A drone's rear arm hinges need covers over the 3 mm frame plates, above and below. To save a tool, the cover above the left hinge must also fit, turned over, below the right one: two an aircraft, 10,000 a year. Measure from the hinge axis, x outward, y aft. The plate's edge passes (−24.7, −36.6), (30.3, −4.8), (12.6, 25.8) and (0, 29), then runs inward at y 29. M3 standoffs end under the plate at (25.9, −3.6) and (−16.1, 24.5), and their screws also hold the cover. At (−16.0, −9.3) a 20 mm round button moves 4 mm down until it meets the plate; at rest its lower edge is 4 mm above the plate. In the lower position a pin end, 3 mm long with a 7 mm clip, takes the button's place; pressing the button above moves it 4 mm further out. The cover sees rain, knocks and gloved hands.

One shallow shell in glass-filled nylon does all of this. Its roof is 2 mm thick, with its top 4 mm above the plate. The 1.4 mm side walls run down past the plate's edge and hide it; along the inner side, where the plate carries on, the wall is stepped by 3 mm to stand on top.

At each screw a 7.6 mm boss rests on the plate, so tightening a countersunk M3 clamps solid plastic and doesn't pull the roof down.

The button's opening is 21.2 mm, 0.6 mm clear all round. A collar raises its rim to 6 mm above the plate, so the button is still 2 mm inside it at rest and can't catch on the edge. Below the other hinge the same opening surrounds the pin end and its clip; with the button fully pressed, the pin stands 7 mm from the plate, 1 mm past the rim.

Along the inner side, the collar reaches 0.3 mm out over the roof's chamfer, over a length of 5 mm. If it ended level with the roof's top, this undercut would catch in the mould, so the collar's side runs on down to the chamfer, 0.35 mm lower.

The model, in FreeCAD:

```python
"""Left cap. x and y run from the aircraft's middle, which puts the hinge axis at (71.24, 112); z = 0 is the underside of the plate that it covers."""

import math
import FreeCAD as App
import Part
from FreeCAD import Vector

MOTOR_X = 215
MOTOR_Y = 195
SWEEP = 30  # of each arm from the cross axis
ARM_LENGTH = 166  # fold axis to rotor axis
DRAFT = 1
PLATE = 3
WAIST_Y = (-67, 50)
TAPER_Y = 141
M3_CLEAR, M3_SINK = 3.2, 6.72  # ISO 10642
WING_SIDE = 20.5
WING_END = 25
WING_ROOT = 46.5
STOP_BOSS, STOP_OFFSET, FOLD_STOP = 8.8, 16.1, 24.5
CAP_HEIGHT, CAP_WALL, CAP_INNER, CAP_COLLAR = 7, 1.4, 42.5, 24
LOCK_OFFSET = 18.5
BUTTON = 20  # across
BUTTON_PLAY = 0.6  # in the cap, so that the scar of the button's gate runs clear


def sin(angle):
    return math.sin(math.radians(angle))


def cos(angle):
    return math.cos(math.radians(angle))


def tan(angle):
    return math.tan(math.radians(angle))


PIVOT_X, PIVOT_Y = MOTOR_X - ARM_LENGTH * cos(SWEEP), MOTOR_Y - ARM_LENGTH * sin(SWEEP)


def on_arm(along, ahead):
    """A place beside the rear left arm: along it from its fold axis, and square to it toward the nose."""
    return PIVOT_X + along * cos(SWEEP) + ahead * sin(SWEEP), PIVOT_Y + along * sin(SWEEP) - ahead * cos(SWEEP)


def rear_root(x, ahead):
    """Where a line beside the rear left arm comes to x."""
    return on_arm((x - on_arm(0, ahead)[0]) / cos(SWEEP), ahead)


def wing_posts():
    """The standoffs that stop the rear left arm, open and folded."""
    return [on_arm(WING_END - STOP_BOSS / 2, STOP_OFFSET), (PIVOT_X - STOP_OFFSET, PIVOT_Y + FOLD_STOP)]


LOCK = on_arm(-LOCK_OFFSET, 0)


def outline(corners, lean=0, z=0):
    """A closed wire through counterclockwise corners (x, y, radius), moved in by lean."""
    points = [Vector(x, y, z) for x, y, radius in corners]
    arcs = []
    for i, (x, y, radius) in enumerate(corners):
        before = (points[i] - points[i - 1]).normalize()
        after = (points[(i + 1) % len(points)] - points[i]).normalize()
        start = Vector(before.y, -before.x, 0)
        end = Vector(after.y, -after.x, 0)
        middle = (start + end).normalize()
        centre = points[i] - middle * (radius / middle.dot(start))
        r = radius - lean
        arcs.append(Part.Arc(centre + start * r, centre + middle * r, centre + end * r))
    edges = []
    for i, arc in enumerate(arcs):
        edges.append(Part.LineSegment(arcs[i - 1].EndPoint, arc.StartPoint).toShape())
        edges.append(arc.toShape())
    return Part.Wire(edges)


def drafted(corners, amount, angle=DRAFT):
    """Extrudes an outline, its walls leaning in by the draft angle."""
    return Part.makeLoft([outline(corners), outline(corners, amount * tan(angle), amount)], True, True)


def cap_outline(inset):
    ahead, tip, back = WING_SIDE + 0.7 - inset, WING_END + 0.7 - inset, TAPER_Y + 1.9 - inset
    return [(*rear_root(CAP_INNER + inset, ahead), 2.5 - inset), (*on_arm(tip, ahead), 4.5 - inset), (*on_arm(tip, -17.7 + inset), 5.5 - inset),
            (PIVOT_X, back, 8), (CAP_INNER + inset, back, 3 - inset)]


def cap_room():
    """The inside of a left cap, and the step by which it passes over the plate."""
    room = drafted(cap_outline(CAP_WALL), CAP_HEIGHT - 2)
    step = Part.makeBox(WING_ROOT - CAP_INNER + 2.2, TAPER_Y + 0.2 - WAIST_Y[1], PLATE, Vector(CAP_INNER - 1, WAIST_Y[1], 0))
    return room.fuse(step).removeSplitter()


def make_left_cap():
    """Over the rear left hinge; turned over, it is the cap under the rear right one."""
    cap = drafted(cap_outline(0), CAP_HEIGHT)
    cap = cap.makeChamfer(0.9, [e for e in cap.Edges if e.CenterOfMass.z > CAP_HEIGHT - 0.01])
    cap = cap.cut(cap_room())
    posts = [Part.makeCylinder(3.8, CAP_HEIGHT - PLATE - 1.5, Vector(x, y, PLATE)) for x, y in wing_posts()]
    # the collar starts inside the roof, so that its side runs down to the chamfer
    foot = CAP_COLLAR / 2 + tan(8)
    collar = Part.makeCone(foot, foot - 3 * tan(8), 3, Vector(*LOCK, CAP_HEIGHT - 1))
    cap = cap.multiFuse(posts + [collar]).removeSplitter()
    cap = cap.cut(Part.makeCylinder(BUTTON / 2 + BUTTON_PLAY, 4.2, Vector(*LOCK, CAP_HEIGHT - 2.1)))
    for x, y in wing_posts():
        top = Vector(x, y, CAP_HEIGHT)
        cap = cap.cut(Part.makeCylinder(M3_CLEAR / 2, CAP_HEIGHT - PLATE, top, Vector(0, 0, -1)))
        cap = cap.cut(Part.makeCone(M3_SINK / 2, 0, M3_SINK / 2, top, Vector(0, 0, -1)))
    return cap.removeSplitter()


result = make_left_cap()
Part.show(result)
```
